Lid for a gel tank, 3,000 a year. Origin: its top face, over the tank's middle.

- Tank rim at z = -8: x = ±60, y = ±89. Terminal shelves reach x = 76.5 for |y| 47 to 89; a bulge reaches x = -63 for |y| < 55, down to z = -17.
- Tank's thumb ears: x = 61.5, 21 wide, out to y = ±102, top at z = -5.
- Orange filter, 103 x 112 x 4 mm, underside at z = -20, touching the buffer. Notches in its ±y edges, 7.5 mm wide and 1.5 mm deep, at x = ±38.5.
- Socket holders at (68, ±79.5): 8 mm threaded shank up through the lid, nut on top, 13 mm hexagon below. They must settle on the tank's pins before tightening.
- Gel tray's grips: x = ±55.8 to ±60, |y| < 11.5, up to z = -3.
- Viewing hood: drops over a rim 126 x 124 mm.

Users watch the gel, 105 (x) x 100 mm, through it. Vapour must escape, but no 3 mm rod may enter. It is pulled straight up, with up to 30 N, against the thumb ears.

Users look through this piece, so it is clear polycarbonate, moulded in polished tools with 2 mm walls.

The filter's height sets the form. The centre sinks to z = -16 and the filter is cemented beneath, located by four hollow posts in its notches. A 98 x 102 mm opening leaves a ledge to carry it. The gel's side edges are seen through that ledge, a small loss.

Ribs end at z = -8 and stand on the rim. The skirt reaches z = -16, with a notch for the bulge. Loops 31 mm wide surround the tank's ears: fingers lift them while thumbs press the ears, which keeps the pull straight.

Six slots, 2.8 mm wide, pass vapour. The holders' holes are 8.6 mm, 0.3 mm of play all round, and a rib beside each hexagon stops it from turning. The hood's rim stands 6 mm high. The ear openings slope 4 degrees, so the mould needs no slides there.

CAD program (FreeCAD, mm):

```python
"""Lid."""

import math
import FreeCAD as App
import Part
from FreeCAD import Vector

WALL = 2
DRAFT = 1
SHUT_OFF = 4  # draft of edges along which the mould's halves shut on each other
CORNER_R = WALL / 2  # in the corners between walls
SLOPE = math.tan(math.radians(DRAFT))
PLAY = 0.3  # between the top of the tank's ear and the skirt above it
TANK_X = 60
TANK_Y = 89
TANK_H = 49
EAR_X, EAR_W, EAR_SIDE, EAR_TIP = 61.5, 21, 99.5, 102
EAR_TOP = 52
ELECTRODE_Y = 79.5
PIN_X = 68
LID_X, LID_Y, LID_R, SKIRT = 63.3, 92.3, 3, 16
WING_X, WING_Y = 79.8, 43.7
REST = 8  # ribs stand on the tank's rim so far below the top face
REST_XS, REST_Y, SIDE_RIB_Y, RIB = (-33, -6, 21, 48), 87.5, 14, 1.5
RIM_Y, RIM_H = 62.4, 6
NOTCH_Y, NOTCH_Z = 57, -7
WELL_X, WELL_Y, WELL_R, WELL_Z, WELL_DRAFT = 53.5, 54, 6, -16, 4
VIEW_X, VIEW_Y = 49, 51
FILTER_T = 4
POST_X, POST_Y, POST_W, POST_T = 38.5, 54.5, 7.5, 3.2  # posts on the well locate the filter by its notches
VENT_YS, VENT_X, VENT_L, VENT_W = (68.5, 77, 85.5), 1, 101, 2.8  # a 3 mm probe stays out
LOOP_W, LOOP_SIDE, LOOP_TIP, LOOP_Z = 31, 104, 109, -10.5
LID_Z = TANK_H + REST  # closed
LINTEL_Z = EAR_TOP + PLAY - LID_Z  # the skirt comes down to the tank's ear
SHROUD_AF = 13
SHANK_D = 8
SHANK_HOLE = 8.6  # lets each socket settle on its pin before the nut is tightened


# An outline is a function that gives its wire, moved inward by d, at height z.


def line(a, b):
    return Part.LineSegment(a, b).toShape()


def arc(a, b, c):
    return Part.Arc(a, b, c).toShape()


def rounded(corners, z):
    """A level wire with square corners, each given as x, y and radius."""
    points = [Vector(x, y, z) for x, y, r in corners]
    bends = []
    for i, p in enumerate(points):
        r = corners[i][2]
        u = (points[i - 1] - p).normalize()
        v = (points[(i + 1) % len(points)] - p).normalize()
        bends.append((p + u * r, p + (u + v) * (r * (1 - math.sqrt(0.5))), p + v * r))
    edges = []
    for i, (start, middle, end) in enumerate(bends):
        edges.append(line(bends[i - 1][2], start))
        if corners[i][2] > 0:
            edges.append(arc(start, middle, end))
    return Part.Wire(edges)


def pad(x0, x1, y0, y1, r=0):
    """A level rectangle with round corners."""
    def outline(d, z):
        c = max(r - d, 0)
        return rounded([(x0 + d, y0 + d, c), (x1 - d, y0 + d, c), (x1 - d, y1 - d, c), (x0 + d, y1 - d, c)], z)
    return outline


def square(x, y, r=0):
    return pad(-x, x, -y, y, r)


def strip(x0, x1, y, width):
    return pad(x0, x1, y - width / 2, y + width / 2)


def drafted(outline, z0, z1, taper=DRAFT, r=0):
    """An extrusion that narrows from z0 to z1; r rounds its far edges."""
    inset = abs(z1 - z0) * math.tan(math.radians(taper))
    solid = Part.makeLoft([outline(0, z0), outline(inset, z1)], True, True)
    return solid.makeFillet(r, edges_at(solid, z1)) if r else solid


def edges_at(shape, z):
    return [e for e in shape.Edges if all(abs(v.Z - z) < 1e-5 for v in e.Vertexes)]


def round_corners(shape, *points):
    """Fillets the edge that runs through each point."""
    edges = [min(shape.Edges, key=lambda e: e.distToShape(Part.Vertex(*p))[0]) for p in points]
    return shape.makeFillet(CORNER_R, edges)


def tongue(width, root, side, tip, r):
    """An ear's outline: straight sides and an arched end."""
    half = width / 2
    arch_r = (half ** 2 + (tip - side) ** 2) / (2 * (tip - side))
    rise = math.sqrt((arch_r - r) ** 2 - (half - r) ** 2)
    y = tip - arch_r + rise  # centres of the round corners
    angle = math.atan2(rise, half - r)

    def outline(d, z):
        c = r - d
        points = [(half - d, root + d), (half - d, y)]
        points += [(half - r + c * math.cos(a), y + c * math.sin(a)) for a in (angle / 2, angle)]
        right = [Vector(EAR_X + px, py, z) for px, py in points]
        left = [Vector(EAR_X - px, py, z) for px, py in points]
        return Part.Wire([
            line(left[0], right[0]),
            line(right[0], right[1]),
            arc(right[1], right[2], right[3]),
            arc(right[3], Vector(EAR_X, tip - d, z), left[3]),
            arc(left[3], left[2], left[1]),
            line(left[1], left[0]),
        ])
    return outline


def lid_plan(inset):
    r = LID_R - inset * 0.75

    def outline(d, z):
        i = inset + d
        x, y, wing_x, wing_y = LID_X - i, LID_Y - i, WING_X - i, WING_Y + i
        return rounded([
            (-x, -y, r - d), (wing_x, -y, r - d), (wing_x, -wing_y, r - d), (x, -wing_y, r + d),
            (x, wing_y, r + d), (wing_x, wing_y, r - d), (wing_x, y, r - d), (-x, y, r - d),
        ], z)
    return outline


def vent(y):
    """A slot with round ends."""
    x0, x1 = VENT_X - (VENT_L - VENT_W) / 2, VENT_X + (VENT_L - VENT_W) / 2

    def outline(d, z):
        r = VENT_W / 2 - d
        a, b = Vector(x0, y - r, z), Vector(x1, y - r, z)
        c, e = Vector(x1, y + r, z), Vector(x0, y + r, z)
        return Part.Wire([line(a, b), arc(b, Vector(x1 + r, y, z), c), line(c, e), arc(e, Vector(x0 - r, y, z), a)])
    return outline


def both_ends(*parts):
    """The parts at +y and their mirror images."""
    return list(parts) + [p.mirror(Vector(0, 0, 0), Vector(0, 1, 0)) for p in parts]


def skirt_notch():
    """Clears the tank's bay."""
    return drafted(pad(-2 * LID_X, -WELL_X, -NOTCH_Y, NOTCH_Y), -SKIRT, NOTCH_Z, 3 * DRAFT)


def ear_window():
    """The tank's ear stands through it."""
    return drafted(tongue(EAR_W + 3.2, TANK_Y, EAR_SIDE + 1.3, EAR_TIP + 1.8, 2.8), -SKIRT, LINTEL_Z, SHUT_OFF)


def flute(x, wall):
    """The hollow of a post, open to the sunken centre."""
    return pad(x - POST_W / 2 + wall, x + POST_W / 2 - wall, WELL_Y - 2 * WALL, POST_Y + POST_T - wall, 1)


loop = drafted(tongue(LOOP_W, TANK_Y, LOOP_SIDE, LOOP_TIP, 8), -SKIRT, LOOP_Z)
loop = loop.makeFillet(1.5, [e for e in edges_at(loop, LOOP_Z) if e.CenterOfMass.y > LID_Y])
loop = loop.cut(drafted(tongue(LOOP_W - 2 * WALL, LID_Y, LOOP_SIDE - 1.2, LOOP_TIP - WALL, 6), -SKIRT, LOOP_Z - WALL))

rim = drafted(square(LID_X, RIM_Y, 2), -SKIRT, RIM_H)

# the rim is rounded into the flat of the top
root = rim.fuse(Part.makeBox(2 * WING_X, 2 * LID_Y, WALL, Vector(-WING_X, -LID_Y, -WALL))).removeSplitter()
root = round_corners(root, (0, RIM_Y, 0))
root = root.common(drafted(lid_plan(WALL), -WALL, RIM_H))

lid = drafted(lid_plan(0), -SKIRT, 0, r=1.5)
lid = lid.fuse(both_ends(loop)).removeSplitter()

# raised rim that locates the hood
lid = lid.fuse([rim, root]).removeSplitter()
edge = WALL + SKIRT * SLOPE
lid = lid.cut(drafted(square(LID_X - edge, RIM_Y - edge, 1), RIM_H, 0, r=0.5))
lid = lid.cut(drafted(lid_plan(WALL), -SKIRT, -WALL, r=0.5))
lid = lid.cut([skirt_notch()] + both_ends(ear_window()))

# sunken centre, with a ledge and posts for the filter
lid = lid.fuse(drafted(square(WELL_X + WALL, WELL_Y + WALL, WELL_R + WALL), -WALL, WELL_Z, WELL_DRAFT)).removeSplitter()
lid = round_corners(lid, (0, WELL_Y + WALL, -WALL))
posts, flutes = [], []
for x in (POST_X, -POST_X):
    posts.append(drafted(pad(x - POST_W / 2, x + POST_W / 2, POST_Y, POST_Y + POST_T), -WALL, WELL_Z - FILTER_T + 0.5))
    flutes.append(drafted(flute(x, WALL), 0, WELL_Z + WALL + 0.5))
lid = lid.fuse(both_ends(*posts)).removeSplitter()
lid = lid.cut(both_ends(*flutes))
lid = lid.cut(drafted(square(WELL_X, WELL_Y, WELL_R), 0, WELL_Z + WALL, WELL_DRAFT, 0.5))
lid = lid.cut(drafted(square(VIEW_X, VIEW_Y, 3), WELL_Z + WALL, WELL_Z))

# ribs that stand on the tank's rim
ribs = [strip(WELL_X + 1, LID_X - 1, SIDE_RIB_Y, RIB)]
for x in REST_XS:
    ribs.append(pad(x - RIB / 2, x + RIB / 2, REST_Y, LID_Y - 1))
# this one stands on the shelf and keeps the holder's head from turning
ribs.append(strip(TANK_X + 1, WING_X - 1, ELECTRODE_Y - (SHROUD_AF + SHANK_HOLE - SHANK_D + RIB) / 2, RIB))
lid = lid.fuse(both_ends(*[drafted(rib, -WALL, -REST) for rib in ribs])).removeSplitter()

vents = [drafted(vent(y), 0, -WALL) for y in VENT_YS]
hole = Part.makeCylinder(SHANK_HOLE / 2, WALL, Vector(PIN_X, ELECTRODE_Y, -WALL))
lid = lid.cut(both_ends(hole, *vents))

result = lid.removeSplitter()
Part.show(result)
```
